Six of these posts stand inside the body of a driverless pallet stacker, between the steel deck and the steel roof plate 915 mm above it; 720 are needed a year. They hold up the roof with its sensor post and console, about 50 kg in all, and carry the plastic covers. Measured from the deck, M6 screws hold a cover to the outer face at 145, 475 and 805 mm and reach up to 13 mm in. On two of the six, a plate with motor controllers is also screwed to the inner face at the lower two heights. There the inner screws reach 15 mm in and the outer ones 12 mm. Covers come off for service, so the threads are used often.

The weight hardly matters: even 500 N on one post is 1.9 MPa in a 30 × 30 × 3 mm tube where the holes cross it. The screws set the size. Where they enter from both faces they take 15 + 12 = 27 mm, so a 30 mm tube keeps their tips 3 mm apart.

A 3 mm wall is too thin for a lasting M6 thread, with only three turns, so each screw gets a blind rivet nut in a 9 mm hole. The three holes are drilled through both walls. That makes all six posts the same piece, and a nut can be set in either face.

S235 box tube is sawn square to 915 mm and welded to deck and roof; it needs no other shaping.

The part in OpenSCAD (millimetres):

```openscad
// Upright.

$fn = 96;

RIVET_NUT_6 = 9;  // hole
DECK_Z = 275;
ROOF_Z = 1200;
ROOF_T = 10;
UPRIGHT = 30;
UPRIGHT_WALL = 3;
COVER_SCREW_ZS = [420, 750, 1080];
UPRIGHT_L = ROOF_Z - ROOF_T - DECK_Z;
eps = 0.1;

module rect(w, h, r) {
    offset(r) square([w - 2 * r, h - 2 * r], center = true);
}

module box_tube(w, h, wall, r, length) {
    difference() {
        linear_extrude(length) rect(w, h, r);
        translate([0, 0, -eps])
            linear_extrude(length + 2 * eps)
                rect(w - 2 * wall, h - 2 * wall, r - wall);
    }
}

module upright() {
    difference() {
        box_tube(UPRIGHT, UPRIGHT, UPRIGHT_WALL, UPRIGHT_WALL + 1, UPRIGHT_L);
        for (z = COVER_SCREW_ZS)
            translate([0, 0, z - DECK_Z])
                rotate([90, 0, 0])
                    cylinder(d = RIVET_NUT_6, h = 100, center = true);
    }
}

upright();
```
